Small spring pushers part a spacecraft from its launcher and a capsule from the spacecraft. This part closes the tail of a pusher's tube and carries the fixed end of its spring. Measured inward from the tail face, the tube is threaded M20 × 1.5 for 11 mm and then bored to 18.5. The spring, 17.5 outside and 13.5 inside, must end 8 mm in, where it pushes back with 146 N. A guide rod of 12 mm diameter inside the spring comes to within 17 mm of the tail face. Nothing may stand out of the tail, the part goes in last against the spring, and the tube must empty its air as the rocket climbs. 108 are needed each year.

With the spring's seat 8 mm in and nothing allowed outside, the part is a headless threaded disc, 20 across and 8 thick. It ends flush with the tube, and its inner face stays 9 mm clear of the guide rod. The 146 N is trivial for a 20 mm thread, so wear decides the material: 304 stainless gives the spring's wire a hard seat. I thread it on the bar and part it off.

A headless plug needs something to turn it by. Two through holes of 2.5 mm, 7 apart, take a pin spanner. Their outer edges lie 4.75 from the axis, inside the spring's 6.75, so the spring never covers them and they also vent the tube. A 1 mm chamfer on the inner edge helps the thread start while the spring pushes back.

Nothing in the plug's shape locks it: it has no shoulder to tighten against, and the spring's 146 N is too little to keep the thread from unscrewing while the rocket shakes. So it goes in with medium-strength thread-locking compound on its thread, and with the compound's activator, since stainless cures it slowly; the two holes stay clear of it.

The model, in build123d:

```python
"""Pusher plug."""

from functools import cache
from build123d import *

PLUG_D = 20
PLUG_T = 8


def section(*points):
    """Half a round piece's section, as radius and height."""
    with BuildSketch(Plane.XZ) as sketch:
        Polygon(*points, align=None)
    return sketch.sketch


@cache
def make_pusher_plug():
    """Thread-locking compound, with its activator, holds it in the housing."""
    with BuildPart() as plug:
        revolve(section((0, 0), (PLUG_D / 2, 0), (PLUG_D / 2, PLUG_T - 1), (PLUG_D / 2 - 1, PLUG_T), (0, PLUG_T)), Axis.Z)
        with GridLocations(7, 1, 2, 1):
            Hole(1.25)  # for a pin spanner; they vent the housing
    return plug.part


result = make_pusher_plug()
```
